Lower plate of a spring motor's frame. Positions are in mm from the turntable spindle's axis; heights are from the plate's inner face.

- Pillars with 6.04 spigots: (-64, -122), (44, -104), (20.5, 18.7), (-90, 18.7).
- Foot bearings with 8.04 spigots: (0, 0), (27.2, -26.2).
- Spring arbor, 7.96 journal, up to 250 N sideways, turned only while winding: (-16, -75).
- Speed shaft, 7.96 journal: (-68.3, 40.7).
- Pawl stud, M3, 210 N sideways: (16, -101). Its screw comes from above, takes a nut under the plate and ends 5.8 below the inner face. Pawl spring, two M2.5 screws: (-47, -106.5), (-39, -106.5).
- Winding bracket, two M4 screws: (-39, -34.4), (-70, -34.4).
- A winding worm dips 1.7 below the inner face, from x = -19 to -2, 11 wide, at y = -34.4.
- The case floor is 7 below the inner face.

Shafts must stand square and in mesh. Greased, indoors. 3,000 a year.

With only 7 mm to the floor, and screw heads of 3.1 mm underneath, the plate must be thin. At 2.5 mm of DC01 steel it leaves 1.4 mm below the heads, and the pawl's screw, which reaches lowest, ends 1.2 mm above the floor. The arbor can run straight in the steel: 250 N on 8 x 2.5 mm is 12.5 MPa, at winding speed only.

The outline is drawn 9 mm outside the pillars, the speed shaft and a further corner at (-20, 38), which gives each pillar a sound edge. A rounded window of 30 x 16 mm lets the worm dip in. A round opening of 50 mm is cut at (-48, 6).

Gear mesh depends on hole positions, so a laser cuts the outline and leaves the bearing and pillar holes small. They are then reamed in one jig, to 8 mm and 6 mm. The spigots, 0.04 mm larger, press in and stand square.

The pawl's hole is tapped M3 and its spring's two M2.5; the bracket's screws pass through 4.2 mm holes. Zinc plating protects the faces.

CAD program (OpenSCAD, mm):

```openscad
// Bottom plate. The turntable spindle's axis stands at (0, 62) here; z = 0 is the underside and z = 2.5 the inner face.

$fn = 96;

function polar(radius, angle) = radius * [cos(angle), sin(angle)];
function bearing_of(start, end) = atan2(end[1] - start[1], end[0] - start[0]);

LEVER_T = 1.5;
PLATE_T = 2.5;
SPINDLE = [0, 62];
ARBOR = [-16, -13];
// module and teeth: 7.6 : 1
MAIN_M = 0.8;
MAIN_N = 144;
SECOND_PINION_N = 19;
// 6 : 1
FAST_M = 0.6;
SECOND_N = 108;
SPINDLE_N = 18;
// 12 : 1
GOV_M = 0.8;
WORM_WHEEL_N = 36;
WORM_N = 3;
WORM_LEAD = 22;
// 1 : 5.1, left-handed, case-hardened and greased
WIND_M = 1.25;
WIND_GEAR_N = 36;
WIND_WORM_N = 7;
WIND_HELIX = 60;
JOURNAL = 8;
FOOT_SPIGOT = 8;
PILLAR_SPIGOT = 6;
MOUNTS = [[-71, -20], [36, -15], [-20, 100]];
PLAIN_PILLARS = [[-64, -60], [44, -42]];
PAWL_PIVOT = [32, -26];
CLICK_HOLES = [[-31, -31.5], [-23, -31.5]];
TILT = 15; // the winding shaft rises toward the crank
BRACKET_HOLES = [-23, -54];

function pitch_r(module_size, teeth, helix = 0) = module_size * teeth / cos(helix) / 2;

_a = pitch_r(FAST_M, SECOND_N + SPINDLE_N);
_b = pitch_r(MAIN_M, MAIN_N + SECOND_PINION_N);
_c = norm(ARBOR - SPINDLE);
SECOND = SPINDLE + polar(_a, bearing_of(SPINDLE, ARBOR) + acos((_a * _a + _c * _c - _b * _b) / (2 * _a * _c)));
WIND_GEAR_HELIX = 90 + TILT - WIND_HELIX;
WIND_Y = ARBOR[1] + pitch_r(WIND_M, WIND_GEAR_N, WIND_GEAR_HELIX) + pitch_r(WIND_M, WIND_WORM_N, WIND_HELIX);
GOV_Y = SPINDLE[1] + pitch_r(GOV_M, WORM_WHEEL_N, WORM_LEAD) + pitch_r(GOV_M, WORM_N, 90 - WORM_LEAD);
DISC_Z = 77;
PAD_GAP = 0.7;
PAD_T = 3;
PAD_FLAT = 3.5;
SPEED_AT = [SPINDLE[0] - DISC_Z + PAD_GAP + PAD_T + LEVER_T + PAD_FLAT, GOV_Y + 22];
GOV_PILLARS = [[SPINDLE[0] + 20.5, GOV_Y], [SPINDLE[0] - 90, GOV_Y]];

module holes(points, d) {
    for (p = points)
        translate(p) circle(d = d);
}

// The outline, the round opening, and the holes for the pillars, the arbor, the speed shaft and the foot bearing beside the spindle's.
module motor_plate() {
    difference() {
        offset(r = 9)
            polygon([PLAIN_PILLARS[0], PLAIN_PILLARS[1], GOV_PILLARS[0], MOUNTS[2], SPEED_AT, GOV_PILLARS[1]]);
        holes([[-48, 68]], 2 * 25);
        holes(concat(PLAIN_PILLARS, GOV_PILLARS), PILLAR_SPIGOT);
        holes([SECOND], FOOT_SPIGOT);
        holes([ARBOR, SPEED_AT], JOURNAL);
    }
}

PAWL_THREADS = [
    [ARBOR + PAWL_PIVOT, 3],
    [ARBOR + CLICK_HOLES[0], 2.5],
    [ARBOR + CLICK_HOLES[1], 2.5]
];

// the winding worm dips in here
module worm_window() {
    translate([ARBOR[0] + 5, WIND_Y])
        offset(r = 4) offset(delta = -4)
            square([30, 16], center = true);
}

module plate() {
    linear_extrude(PLATE_T)
        difference() {
            motor_plate();
            worm_window();
            holes([SPINDLE], FOOT_SPIGOT);
            for (t = PAWL_THREADS)
                holes([t[0]], t[1]);
            holes([for (x = BRACKET_HOLES) [ARBOR[0] + x, WIND_Y]], 4.2);
        }
}

plate();
```
